This cap closes the rear of a robot's shoulder joint over its drive board and holds a hose clip. Datum is the joint's axis, at the middle of the housing's round rim: 74.5 mm radius, 4 mm wall, cut at 11° and highest at 0°. A foam gasket between them is squeezed to 2 mm. Three M3 threaded posts end 13 mm above the datum on a 53 mm radius, at 60°, 180° and 300°. Board leads rise to 7 mm. On top, a 13 mm hose bundle crosses the axis toward −20°; its clip's M5 screw sits 14 mm beside it, toward 70°, and sees a pull of about 50 N as the arm moves. There is cardboard dust. Fifty a year.

A slanted rim, inner bosses and a metal thread in one thin shell would need a mould of its own. At 50 a year I print it in PA12 powder, which needs no tool and no supports, and paint it.

The wall is 2 mm. The skirt ends 2 mm above the rim, on the gasket, and a bead 1.5 mm proud stiffens that edge. The top slopes 4°, rising with the rim, and meets the skirt in a 7 mm radius. This leaves at least 5 mm of material over each post, where the screw's head is sunk and bears on 2 mm.

A 2 mm top would flex and crack round a single M5 screw. Under that point stands a cone, 15 mm in radius where it joins the top and narrowing downward, which spreads the hoses' pull. It takes a brass insert in a 6 mm hole, 9 mm deep, and ends clear of the leads.

The part in CadQuery (millimetres):

```python
"""Shoulder cap. A large cap with a boss inside, for the insert that the hose clip is screwed to.

The datum, the middle of the housing's rim, lies at z = 156; 0° is +x.
"""

from math import cos, radians, sin, tan
import cadquery as cq

CLEARANCE = {3: 3.4, 4: 4.5, 5: 5.5, 6: 6.6, 8: 9}
CLIP_REACH = 7.5
LINES_D = 13
CAP_INSERT, CAP_CLIP_TURN = (6, 7), -20  # for the clip on the shoulder's cap
CAP_WALL = 2
BOARD_T = 1.6
GASKET_GAP = 2
REGISTER = 2
POST_ANGLES = (60, 180, 300)
BOARD_Z = 19

# The large size of joint. z runs from the output seam to the cap, x toward the side port.
R = 74.5  # barrel
RIM_Z = 156  # middle of the slanted rim under the cap
SLANT = 11
CROWN = 4  # slope of the cap's top
SCREW = 5  # seam and gear screws
BAND = 17
GEAR_L = 34
MOTOR = (115, 25, 39, 86, 72)  # stator across, stack, over the windings, stator's bore, rotor's bore
CAP_POST = 35

OUT_Z = BAND + 4  # the gear's output face
RING_Z = OUT_Z + REGISTER + SCREW + 1  # under the gear screws' heads
GEAR_Z = RING_Z + GEAR_L  # the gear's back
BACK_Z = GEAR_Z + MOTOR[2] + 11.5  # the motor carrier's back
POST_R = MOTOR[0] / 2 - 4.5
POST_Z = BACK_Z + BOARD_Z + BOARD_T + CAP_POST
LENGTH = POST_Z + 5 + POST_R * tan(radians(CROWN))


def polar(r, angle):
    return r * cos(radians(angle)), r * sin(radians(angle))


def clip_screw(d):
    return d / 2 + CLIP_REACH


def rim(lift=0):
    """The slanted parting between housing and cap."""
    a = radians(SLANT)
    normal = cq.Vector(-sin(a), 0, cos(a))
    return cq.Plane(cq.Vector(0, 0, RIM_Z) + normal * lift, (cos(a), 0, sin(a)), normal)


def crown(wall=0):
    """The cap's sloping top."""
    a = radians(CROWN)
    return cq.Plane((0, 0, LENGTH - wall), (cos(a), 0, sin(a)), (-sin(a), 0, cos(a)))


def above(plane):
    """A block that fills the space over a plane."""
    return cq.Workplane(plane).rect(400, 400).extrude(200)


def cap_dome(wall=0):
    """The cap as a solid: a skirt, a round shoulder and a sloping top."""
    return (
        cq.Workplane("XY")
        .circle(R - wall)
        .extrude(LENGTH + 20)
        .rotate((0, 0, 0), (0, 0, 1), 180)
        .cut(above(crown(wall)))
        .faces(">Z")
        .edges()
        .fillet(7 - wall)
    )


post_spots = [polar(POST_R, a) for a in POST_ANGLES]


def make_cap():
    bosses = cq.Workplane("XY", origin=(0, 0, POST_Z)).pushPoints(post_spots).circle(5).extrude(30)  # screw bosses
    room = cap_dome(CAP_WALL).cut(bosses)
    return (
        cq.Workplane("XY")
        .circle(R + 1.5)  # bead along the rim
        .extrude(LENGTH)
        .cut(above(rim(GASKET_GAP + 2.3)))
        .union(cap_dome())
        .cut(room)
        .intersect(above(rim(GASKET_GAP)))
        .copyWorkplane(cq.Workplane("XY", origin=(0, 0, POST_Z + 20)))
        .pushPoints(post_spots)
        .cboreHole(CLEARANCE[3], 6.6, 18, depth=21)
    )


CAP_BOSS = cq.Workplane(crown()).center(*polar(clip_screw(LINES_D), 90 + CAP_CLIP_TURN)).plane

boss_l = CAP_INSERT[1] + 3
boss = cq.Solid.makeCone(
    15, 15 - boss_l * tan(radians(40)), boss_l, CAP_BOSS.origin - CAP_BOSS.zDir, CAP_BOSS.zDir * -1
)
insert_hole = cq.Workplane(CAP_BOSS).circle(CAP_INSERT[0] / 2).extrude(-(CAP_INSERT[1] + 2))

result = make_cap().union(cq.Workplane(obj=boss)).cut(insert_hole)
```
